This part is the bumper along one side of a small quadcopter. Take the craft's centre as datum, with x outward. It is held by M2 screws at three places: a post standing on it at (52.2, 0), with a 4 mm foot below, and the neighbouring bumpers, which it overlaps at (49.4, ±49.4), lying on top of them.

Two rotors of 31.8 mm tip radius turn about (23, ±23), with their lowest tips only 1.6 mm above the level of your upper face. A landing can lift the part past that level, so keep clear of the discs in plan. It may reach out to x = 67. A 3 m/s bump into a flat wall pushes it inward with about 120 N. 600 a year; dealers replace it singly.

I rout a flat strip from 1.6 mm FR4. It is about 104 mm long and follows the two discs, with at least 1.8 mm between its edge and the blade tips in plan.

The outer edge lies at x = 60.2, well ahead of the blades at 54.8. At the middle the strip dips inward to reach the post and widens to nearly 6 mm round the screw. A flat wall therefore touches it in two places, about 25 mm either side of the post, with 60 N each. Taking the post end as fixed and the lap as pinned, the bending is 5 × 60 × 49.4/32 = 463 N mm. At the narrowest band, 2.6 mm, that is 463/(1.6 × 2.6²/6) = 257 MPa, against about 400 MPa. All 120 N on one spot would break it.

The laps are 5.3 mm wide with round ends. Their 2.2 mm holes leave about 1.5 mm of edge.

CAD program (CadQuery, mm):

```python
"""Side guard."""

import math
import cadquery as cq

M2_CLEAR = 2.2
GUARD_T = 1.6
SIDE_POST_X = 52.2
LAP_XY, LAP_W = 49.4, 5.3
GUARD_IN, GUARD_IN_R = 57.6, 34.0  # nearly a circle about each motor
SIDE_OUT = 60.2
GUARD_OUT_R = 30.0
SIDE_OUTER = [(SIDE_OUT, 20.0, 40), (59.4, 10.8, 3), (54.4, 0, 3)]
SIDE_INNER = [(GUARD_IN, 18.5, 20), (56.4, 13.5, 1.5), (48.4, 0, 3)]


def polar(r, angle, about=(0, 0)):
    return (about[0] + r * math.cos(math.radians(angle)), about[1] + r * math.sin(math.radians(angle)))


def rounded(corners):
    """A closed profile through corners (x, y, radius), on XY."""
    ends = []
    for before, (x, y, r), after in zip(corners[-1:] + corners[:-1], corners, corners[1:] + corners[:1]):
        p = cq.Vector(x, y)
        a, b = (cq.Vector(*before[:2]) - p).normalized(), (cq.Vector(*after[:2]) - p).normalized()
        half = a.getAngle(b) / 2
        ends.append((p + a * (r / math.tan(half)), p + (a + b).normalized() * (r / math.sin(half) - r), p + b * (r / math.tan(half))))
    last = ends[-1][2]
    profile = cq.Workplane("XY").moveTo(last.x, last.y)
    for start, middle, end in ends:
        if (start - last).Length > 1e-6:
            profile = profile.lineTo(start.x, start.y)
        profile = profile.threePointArc((middle.x, middle.y), (end.x, end.y))
        last = end
    return profile.close()


def flipped(corners, sx, sy):
    return [(sx * x, sy * y, r) for x, y, r in corners]


def guard_strip(out, outer, inner):
    """A quarter of the guard on the +X side, from one lap screw to the next, with round ends."""
    far, near = (2 * LAP_XY + side * LAP_W / math.sqrt(2) for side in (1, -1))  # the edges at the lap are x + y = far and near
    end = polar(LAP_W / 2, 135, (LAP_XY, LAP_XY))
    half = [*outer[::-1], (out, far - out, GUARD_OUT_R), (*polar(LAP_W / 2, 45, end), LAP_W / 2), (*polar(LAP_W / 2, 225, end), LAP_W / 2),
            (GUARD_IN, near - GUARD_IN, GUARD_IN_R), *inner]
    return rounded(half + [corner for corner in flipped(half, 1, -1)[::-1] if corner[1]])


strip = guard_strip(SIDE_OUT, SIDE_OUTER, SIDE_INNER)
guard = (
    strip.extrude(GUARD_T)
    .faces(">Z")
    .workplane(origin=(0, 0, 0))
    .pushPoints([(LAP_XY, LAP_XY), (LAP_XY, -LAP_XY), (SIDE_POST_X, 0)])
    .hole(M2_CLEAR)
)

result = guard
```
